Broken toughened glass falls from a quench into bins that hang on wheel tracks and are drawn out by hand. This is the narrow bin at the exit end. w is measured from the bin's centreline, y from the line's middle (operator's side negative), heights from the floor.

- Twelve wheels on each side, at a pitch of 160, lie between w 250 and 266. Their tops are at 223.
- The tracks' walls stand at w 273, and their upper legs begin at 240.
- A sill's face at y 908, from 80 to 160 high, stops the bin at the back.
- Up to height 300, the shut flap's parts begin at y -1,002. The bin is drawn out beneath the shut flap, whose lower edge is at 262.
- At least 40 stays free above the floor.
- Glass is 4 mm thick or more; take 1,600 kg/m3 for loose cullet.
- Rolling resistance is 3%. The pull must stay below 150 N.
- Output: 20 a year.

The bin hangs by its rims. Each is folded out by 22, from w 245 to 267, and so covers the full width of the wheels. The walls below stay 5 clear of them.

The body is 490 wide and 1,833 long. Its walls drop straight to 140 and then slope in to a floor 160 wide at 45. Those folds run along the trough and stiffen it.

Brimful it holds 0.0715 m2 x 1.83 m = 0.13 m3, or about 210 kg. With 25 kg of its own it rolls with 235 x 9.81 x 0.03 = 69 N.

Three flat bars 20 x 5 are welded between the walls just below the rims: one in the middle and one 600 to each side of it. Without them the full bin doesn't keep its shape: the ends don't hold the walls apart, and the long folds don't stiffen the sheet across. Each rim bears 0.62 N per mm of length, and the middle of the floor is bent with 0.62 x 250 - 70 (the load's own moment) - 6 (its side thrust) = 79 N mm per mm. The floor then sags by about 14, to 31 above the ground instead of 40, and each rim draws in by about as much, so that only 3 of it stay on the wheels. The bars bring the sag down to about 2, which leaves 43 free. They stand on edge, so that glass falls past them.

Nothing stops the bin on its tracks. Drawn out by more than 0.87 m, a full one has its weight beyond the front wheels, and at the end it drops. The tracks' designer is therefore asked for two things. One is a trolley for 235 kg that hooks on to the tracks beneath the shut flap and carries on their rows of wheels from y -1,040 outward: twelve on each side, at the same pitch, width and height, 223. It needs a stop at its outer end, and at its inner end a catch that holds the bin before the trolley can be unhooked. The other is a catch on one track, up to 235 high, before the rim's front end at y -920, which only the hooked-on trolley opens. The rims end square there and bear on it. The bin must not be used before both are there.

Sides and ends are folded up from one blank of 2 mm DC01, cut by laser, without welds; only the three flat bars are welded in. The corners keep slits of 3 beside the upright walls, and wider ones near the floor, where small pieces can fall through. Each end hangs on a floor fold 152 wide, which a 69 N pull at the grip bends with about 97 N/mm2. Both ends have a grip slot, so the bin goes in either way round. It is powder-coated.

CAD program (CadQuery, mm):

```python
"""Small cullet bin."""

import math
import cadquery as cq

SILL = (80, 80, 6)
SILL_Y = 948
CROSS_HALF = SILL_Y - SILL[0] / 2
SHEET = 2
SEAM = 3  # gap between an end and the trough
SMALL_BIN_WIDE = 490
BIN_Z, BIN_SLOPE, BIN_RIM, BIN_FRONT = (45, 140, 223), 165, 22, -925
BAR, BAR_DOWN, BARS_Y = (5, 20), 5, (-600, 0, 600)  # flat bars on edge, this far below the rims; places from the bin's middle


def symmetric(side):
    """A path from its half on the +u side."""
    return [(-x, z) for x, z in side[::-1]] + side


width = SMALL_BIN_WIDE

floor, knee, rim = BIN_Z
half, foot, ends, relief = width / 2, width / 2 - BIN_SLOPE, (BIN_FRONT, CROSS_HALF), SHEET + SEAM
length = ends[1] - ends[0]
middle = (ends[0] + ends[1]) / 2

# trough: the two faces of the folded sheet, from the floor out to the rim
slope = math.atan2(knee - floor, BIN_SLOPE)
side = [(foot, floor), (half, knee), (half, rim), (half + BIN_RIM, rim)]
inside = [
    (foot - SHEET * math.tan(slope / 2), floor + SHEET),
    (half - SHEET, knee + SHEET * math.tan((math.pi / 2 - slope) / 2)),
    (half - SHEET, rim + SHEET),
    (half + BIN_RIM, rim + SHEET),
]
piece = (
    cq.Workplane("XZ", origin=(0, ends[0] + relief, 0))
    .polyline(symmetric(side) + symmetric(inside)[::-1])
    .close()
    .extrude(-(length - 2 * relief))
)
bends = [
    (3, [inside[0], inside[1], side[2]]),
    (3 + SHEET, [side[0], side[1], inside[2]]),
]
for radius, corners in bends:
    piece = (
        piece.edges("|Y")
        .filter(lambda e: any(math.hypot(abs(e.Center().x) - x, e.Center().z - z) < 0.1 for x, z in corners))
        .fillet(radius)
    )

# floor strip, folded up at both ends
strip = (
    cq.Workplane(origin=(0, middle, floor))
    .box(2 * foot - 8, length, 8, centered=(True, True, False))
    .edges("|X and <Z")
    .fillet(2 + SHEET)
)
hollow = (
    cq.Workplane(origin=(0, middle, floor + SHEET))
    .box(2 * foot, length - 2 * SHEET, 20, centered=(True, True, False))
    .edges("|X and <Z")
    .fillet(2)
)
piece = piece.union(strip.cut(hollow))

end = [(foot - 4, floor + 8), (half, knee), (half, rim)]
for y in (ends[0], ends[1] - SHEET):
    plate = cq.Workplane("XZ", origin=(0, y, 0)).polyline(symmetric(end)).close().extrude(-SHEET)
    grip = (
        cq.Workplane(origin=(0, y + SHEET / 2, rim - 34))
        .box(120, SHEET, 32)
        .edges("|Y")
        .fillet(15)
    )
    piece = piece.union(plate.cut(grip))

# flat bars, welded in, that hold the walls of the full bin apart
for y in BARS_Y:
    bar = (
        cq.Workplane(origin=(0, middle + y, rim - BAR_DOWN - BAR[1]))
        .box(2 * (half - SHEET), *BAR, centered=(True, True, False))
    )
    piece = piece.union(bar)

result = piece
```
